This is the underside of a drone's right wing, between x = 100 mm from the centreline and the tip at 1,250. Stations run aft from the nose.

- Planform: leading edge from station 428 at the root to 526 at x = 1,100; trailing edge from 716 to 679. The tip curves back and rises 46 mm.
- The surface lies about 10.5 mm below the chord plane at the root, less further out.
- An upper skin is bonded to it along the edges. A foam core backs it from x = 157 to 1,085, with channels up to 40 mm wide. A rib stands at x = 1,130, and the tip beyond it is hollow. The carbon tubes inside the wing end at x = 865.
- A boom's mounting pad, 24 mm wide with round ends, comes through at x = 403, stations 490 to 657.
- Aileron: x = 634 to 1,123, hinge line from station 652 to 634.
- Aileron servo bay: 58 × 52 mm, x = 800 to 860, 30 to 82 mm ahead of the hinge and square to it.
- Air load 1.4 kPa at failure load; sun and rain.
- 40 a year.

Carbon tubes take the bending out to x = 865, so up to there this skin has to hold its shape, carry local air load and close the wing against twist. Further out it also takes the bending, together with the upper skin. I vacuum-form it from ASA in a hollow tool, which leaves the airflow side smooth and true. The form is shallow for its size, so the sheet thins little.

At 0.9 mm the skin bridges a 40 mm channel in the core with 0.0014 × 40² / (2 × 0.9²) = 1.4 MPa, next to nothing. The hollow tip, taken as a flat square panel of 118 mm, sees 0.31 × 0.0014 × 118² / 0.9² = 7.5 MPa. Where the tubes end, the air load further out bends the wing with 15 N m. The skins lie about 18 mm apart there, and beside the servo bay 85 mm of this one is left: 15,000 / (18 × 85 × 0.9) = 11 MPa. ASA bears about 40 MPa, so the thickness serves handling and an even draw.

After forming, the router cuts every opening from one side. The pad's and the servo bay's openings are 0.15 mm larger all round, for glue. The aileron's cut-out leaves 3 mm at each end, and the skin stops 4 mm ahead of the hinge axis. Inside corners are rounded, since ASA tears from sharp ones. At the leading edge the router leaves a 0.5 mm lip of the flange.

The part in FreeCAD (millimetres):

```python
"""Wing lower skin right."""

import math

import FreeCAD as App
import Part
from FreeCAD import Vector

SKIN = 0.9
LIP = 0.5  # what the router leaves of the flange at the leading edges
BOND = 0.15
PLAY = 0.3  # between pieces that part in the field
CORNER = 2  # inside corners of routed windows
ROOT_X, HALF_SPAN = 100, 1250
WING_LE, WING_TE, LE_SWEEP, TE_SWEEP = 428, 716, 0.098, -0.037
WING_TIP = [(1100, 0, 0, 0, 1), (1125, 0, 0, 0, 1), (1160, 2, 2, 3, 1), (1190, 11, 6, 12, 0.95), (1215, 29, 12, 23, 0.85),
            (1235, 55, 19, 35, 0.65), (1245, 82, 24, 42, 0.4), (1250, 115, 27, 46, 0.15)]
WING_STATIONS = [*range(170, 1000, 70), 1000, 1045, 1080, 1105, 1125, 1143, 1160, 1176, 1190, 1203, 1215, 1225, 1233, 1239, 1244, 1247.5, HALF_SPAN]
SECTION = (0.082, 0.036, 0.01)  # depth above and below the chord, rear camber
PYLON = (490, 657, 24)
AILERON = (634, 1123)
FLAP_CHORD, FLAP_GAP, SHROUD = 44, 3, 4
HORN_AT = 215  # along the hinge
BAY_Z = -9.5
BAY = (-46, 12, 30, 82)
BOOM_X = 403
Y, Z = Vector(0, 1, 0), Vector(0, 0, 1)


def at(x, s, z):
    return Vector(x, -s, z)


def prism(points, radius, z0=-30, z1=60):
    """An upright prism on a polygon in plan, with its corners rounded."""
    corners = [Vector(x, y, z0) for x, y in points]
    solid = Part.Face(Part.makePolygon(corners + corners[:1])).extrude(Vector(0, 0, z1 - z0))
    return solid.makeFillet(radius, [e for e in solid.Edges if e.BoundBox.ZLength > 1])


def stadium(x, s0, s1, width, grow=0):
    x0, x1 = x - width / 2 - grow, x + width / 2 + grow
    y0, y1 = -s1 - grow, -s0 + grow
    return prism([(x0, y0), (x1, y0), (x1, y1), (x0, y1)], width / 2 + grow - 0.5)


def spline(points):
    bspline = Part.BSplineCurve()
    bspline.interpolate(Points=points, Parameters=[float(k) for k in range(len(points))])
    return bspline.toShape()


def closed(*runs):
    """A wire of splines (lists of points) and corners (points), joined by lines."""
    runs = [run if isinstance(run, list) else [run] for run in runs]
    edges = []
    for run, following in zip(runs, runs[1:] + runs[:1]):
        if len(run) > 1:
            edges.append(spline(run))
        if (run[-1] - following[0]).Length > 1e-6:
            edges.append(Part.LineSegment(run[-1], following[0]).toShape())
    return Part.Wire(edges)


def curve(rows, v):
    """The other columns at v, on smooth curves through the rows that never overshoot them."""
    steps = [b[0] - a[0] for a, b in zip(rows, rows[1:])]
    rates = [[(q - p) / h for p, q in zip(a[1:], b[1:])] for a, b, h in zip(rows, rows[1:], steps)]
    slopes = [rates[0], *([3 * (g + h) / ((2 * h + g) / p + (h + 2 * g) / q) if p * q > 0 else 0 for p, q in zip(a, b)]
                          for a, b, g, h in zip(rates, rates[1:], steps, steps[1:])), rates[-1]]
    k = min(sum(row[0] <= v for row in rows[1:]), len(steps) - 1)
    h, t = steps[k], (v - rows[k][0]) / steps[k]
    return [(1 + 2 * t) * (1 - t) ** 2 * a + t * (1 - t) ** 2 * h * p + t * t * (3 - 2 * t) * b + t * t * (t - 1) * h * q
            for a, b, p, q in zip(rows[k][1:], rows[k + 1][1:], slopes[k], slopes[k + 1])]


def shares(first=0, last=1, count=12):
    """Shares of the chord, closer together at the nose."""
    a, b = math.acos(1 - first), math.acos(1 - last)
    return [round(1 - math.cos(a + (b - a) * k / count), 9) for k in range(count + 1)]


SPOTS = shares()


def naca(u):
    return 2.969 * math.sqrt(u) - 1.26 * u - 3.516 * u ** 2 + 2.843 * u ** 3 - 1.036 * u ** 4


def plan(x):
    """Leading edge, trailing edge, rise and share of the thickness at x."""
    front, rear = WING_LE + LE_SWEEP * (x - ROOT_X), WING_TE + TE_SWEEP * (x - ROOT_X)
    lead, trail, rise, share = curve(WING_TIP, max(x, WING_TIP[0][0]))
    return front + lead, rear + trail, rise, share


def foil_point(x, u, side, grow=0):
    """A point on the inside of the upper (1) or lower (-1) skin at the share u of the chord, moved outward by grow."""
    front, rear, rise, share = plan(x)
    sweep, _, climb, _ = ((b - a) for a, b in zip(plan(x - 0.5), plan(x + 0.5)))
    above, below, camber = SECTION
    nose = min(math.hypot(1, sweep), 3)
    chord = rear - front - SKIN * nose

    def height(v):
        return BOND / 2 + chord * share * ((above if side > 0 else below) * naca(v) + side * camber * 4 * v * v * (1 - v))

    lean = math.atan((height(u + 1e-6) - height(u)) / 1e-6 / chord) if u else math.pi / 2
    return at(x, rear - (1 - u) * chord - grow * nose * math.sin(lean) * (u < 1), rise + side * (height(u) + grow * math.cos(lean) * math.hypot(1, climb)))


def foil(x, side, grow=0, spots=SPOTS):
    return [foil_point(x, u, side, grow) for u in spots]


def foil_heights(x, s, grow=0):
    front, rear, *_ = plan(x)
    return [foil_point(x, (s - front - SKIN) / (rear - front - SKIN), side, grow).z for side in (-1, 1)]


def flanged(x):
    """The outside of the skin, which starts one glue line off the level of its trailing edge."""
    run = foil(x, -1, SKIN)
    level = run[-1].z
    return [Vector(x, p.y, min(p.z, level - (BOND if k == 0 else 0))) for k, p in enumerate(run)]


def skin_section(x):
    first = 0.0002 * (1 + plan(x)[2])  # the inside rounds off into the lip, more so in the raised tip
    outside, inside = flanged(x), foil(x, -1, spots=shares(first))[::-1]
    lip, wall = outside[0] + Y * LIP, Z * SKIN
    return closed(outside, inside, outside[0] + wall, lip + wall * 0.7, lip)


def hinge_point(x):
    """The centre of the aileron's round nose."""
    s = plan(x)[1] - FLAP_CHORD
    low, high = foil_heights(x, s, SKIN)
    return at(x, s, (low + high) / 2)


def hinge():
    """x along the hinge from its inner end, y forward, -z toward the horn."""
    start, end = [hinge_point(x) for x in AILERON]
    way = (end - start).normalize()
    up = (Z - way * way.z).normalize()
    return App.Placement(start, App.Rotation(way, up.cross(way), up, "XZY"))


def flap_gap():
    """What the skin gives up to the aileron."""
    x0, x1 = AILERON
    start, end = hinge_point(x0), hinge_point(x1)
    slope = (end.y - start.y) / (end.x - start.x)

    def edge(x):
        return start.y + slope * (x - x0) + SHROUD

    a, b = x0 - FLAP_GAP, x1 + FLAP_GAP
    return prism([(a, edge(a)), (b, edge(b)), (b, edge(b) - 70), (a, edge(a) - 70)], CORNER)


def bay_opening():
    x0, x1, y0, y1 = BAY
    place = hinge()
    corners = [place.multVec(Vector(HORN_AT + x, y, BAY_Z + 2))
               for x, y in ((x0 - BOND, y0 - BOND), (x1 + BOND, y0 - BOND), (x1 + BOND, y1 + BOND), (x0 - BOND, y1 + BOND))]
    return prism([(p.x, p.y) for p in corners], 4)


sections = [skin_section(x) for x in [ROOT_X + PLAY / 2, *WING_STATIONS]]
skin = Part.makeLoft(sections, True, False, False, 8)

# All that is routed out of the skin
for window in (flap_gap(), bay_opening(), stadium(BOOM_X, *PYLON, BOND)):
    skin = skin.cut(window)

result = skin
Part.show(result)
```
